A robot's wrist turns between two cheeks of the forearm. In one cheek, this piece must hold the fixed ring of a flat gear and carry the wrist's bearing.

Depths run inward from the cheek's outer face, on the wrist axis:
- The cheek is aluminium, 8 mm thick, bored 64 mm.
- The gear ring is 60 mm outside and 5 mm thick, and its inner face lies 4 mm deep. Eight M3 screws on a 54 mm circle hold it, together with a lid that fits the same bore.
- The gear's turning cup, 43.2 mm in diameter, passes through the middle.
- The ball bearing is 50 x 65 x 7 mm, from 9 to 16 mm deep, and already sits in the wrist. Nothing can back its inner ring during fitting.
- A seal's land begins 36.5 mm ahead of the axis on the outer face.
- Loads: 29 N m from the gear, 950 N across the bearing, 100 N of preload inward on its ring.

400 are needed a year.

Gear and bearing must share one axis, so one turned piece carries both: C45, from tube.

A flange 77 mm across and 3 mm thick lies on the cheek, and a 63.97 mm pilot centres it. A 60 mm bore takes the ring and the lid's rim. Seven M3 screws on a 70 mm circle hold the flange. At 2 kN each their friction gives 7 × 2 kN × 0.15 × 35 mm = 74 N m, against 29. The eighth place falls to a flat 36 mm ahead of the axis, which clears the seal's land.

The journal is the delicate part. A press fit would push through the balls, because the inner ring can't be backed. So it is ground to 49.985 mm and slides in by hand; the preload keeps the ring against its shoulder. Inside, a 45 mm bore clears the turning cup by 0.9 mm all round and leaves a 2.5 mm wall under the bearing.

The model, in OpenSCAD:

```openscad
// J5 housing. Holds the circular spline in the cheek; its journal carries the wrist.
// Z = 0 is the cheek's outer face and +Z points outward, so depths are negative; +X is ahead.

$fn = 192;
eps = 0.01;

M3 = 3;
M3_CLEARANCE = 3.4;

LEAD_IN = 0.5;
BEARING_WIDTH = 7;
BODY_HALF = 43;
J5_SET_D = 60;
J5_SET_LENGTH = 12.5;
J5_SPLINE = 5;
J5_CUP_D = 43.2;
J5_CASE_D = 64;
J5_FLANGE_D = 77;
J5_FLANGE = 3;
J5_FLAT = 36;
J5_FACE = 31.5;
J5_SET_TOP = J5_FACE - BODY_HALF + J5_SET_LENGTH;
J5_BEARING_BORE = 50;
J5_JOURNAL_D = J5_BEARING_BORE - 0.015;  // ground to g5: it slides into the inner ring, which nothing can back once the wrist is in the fork
J5_CASE_SCREWS_PCD = 70;
J5_SPLINE_SCREWS_PCD = 54;
J5_SPLINE_SCREWS_WALL = 5;  // tapped right through a wall of this thickness
WRIST_HALF = 34;
SLIP = 0.03;

pilot = (J5_CASE_D - SLIP) / 2;
spline = J5_SET_D / 2;
journal = J5_JOURNAL_D / 2;
inside = J5_CUP_D / 2 + 0.9;
floor_z = J5_SET_TOP - J5_SPLINE;
step = WRIST_HALF - BODY_HALF;
end = step - BEARING_WIDTH;
inner_chamfer = 0.3;

module circle_of(pcd, count, skip = 0) {
    for (k = [skip : count - 1])
        rotate([0, 0, 360 * k / count])
            translate([pcd / 2, 0, 0])
                children();
}

// A through hole between two faces.
module bore(d, z0, z1) {
    translate([0, 0, z0 - eps])
        cylinder(d = d, h = z1 - z0 + 2 * eps, $fn = 96);
}

module j5_housing_profile() {
    polygon([
        [spline, J5_FLANGE - LEAD_IN],
        [spline + LEAD_IN, J5_FLANGE],
        [J5_FLANGE_D / 2 - LEAD_IN, J5_FLANGE],
        [J5_FLANGE_D / 2, J5_FLANGE - LEAD_IN],
        [J5_FLANGE_D / 2, 0],
        [pilot, 0],
        [pilot, step + 0.5 + LEAD_IN],
        [pilot - LEAD_IN, step + 0.5],
        [journal + 1.8, step + 0.5],
        [journal + 1.8, step],
        [journal, step],
        [journal, end + LEAD_IN],
        [journal - LEAD_IN, end],
        [inside + inner_chamfer, end],
        [inside, end + inner_chamfer],
        [inside, floor_z],
        [spline, floor_z]
    ]);
}

module housing() {
    difference() {
        rotate_extrude()
            j5_housing_profile();

        // clears the seal's land
        translate([J5_FLAT, -J5_FLANGE_D / 2, -eps])
            cube([J5_FLANGE_D / 2, J5_FLANGE_D, J5_FLANGE + 2 * eps]);

        // case screws: the flat takes the place of the first
        circle_of(J5_CASE_SCREWS_PCD, 8, skip = 1)
            bore(M3_CLEARANCE, 0, J5_FLANGE);

        // threads for the spline screws
        circle_of(J5_SPLINE_SCREWS_PCD, 8)
            bore(M3, floor_z - J5_SPLINE_SCREWS_WALL, floor_z);
    }
}

housing();
```
